A fixed 2 mm gear pin in a servo is held at each end in glass-filled nylon, which would creep under it. One bush at each end spreads the load, up to 190 N at stall, and gives the steel gears a face to run on. Measured from the nylon's surface, each seat is 3.96 mm across and 2.2 mm deep, flares over its first 0.3 mm and narrows over its last 0.3 mm. The pin, ground to 2.0 mm, must slip in by hand during assembly. The gears' end faces turn against the bush at up to 3,200 rpm, greased, and must not touch the nylon. Two per servo make 100,000 a year.

Brass C360 runs well against hard steel and turns fast, and a part this small and round comes straight off a lathe. Thrust face, seat and bore are cut in one holding, so the face is square to the pin.

The outside is 4 mm, 0.04 mm over the seat, and knurled to grip. Twice the pin's diameter halves the pressure on the nylon, of which the straight 1.6 mm of the seat bears the load: 190 / (4 x 1.6) = 30 MPa instead of 59.

The length is 2.3 mm, so the thrust face stands 0.1 mm proud and the gears run on brass alone. The end that enters the seat has a 0.3 mm chamfer. The bore is 2.01 mm, a close slip fit that adds little to the gears' play, and its edge at the thrust face is broken by 0.15 mm to lead the pin in.

The part in CadQuery (millimetres):

```python
"""Pin bush. Knurled."""

import cadquery as cq

LEAD_IN = 0.3
BUSH_BORE = 2.01
BUSH_D = 4
BUSH_L = 2.3
BREAK = 0.1


def section(*points):
    """Half the section of a round piece, as (diameter, height) corners."""
    return cq.Workplane("XZ").polyline([(d / 2, z) for d, z in points]).close()


def bush_outline(length):
    """The corners of a pin's bush, from its thrust face at z = 0 to the end that enters its seat."""
    return (BUSH_D, 0), (BUSH_D, length - LEAD_IN), (BUSH_D - 2 * LEAD_IN, length)


result = section(
    *bush_outline(BUSH_L), (BUSH_BORE, BUSH_L), (BUSH_BORE, 1.5 * BREAK), (BUSH_BORE + 3 * BREAK, 0)
).revolve(360, (0, 0, 0), (0, 1, 0))
```
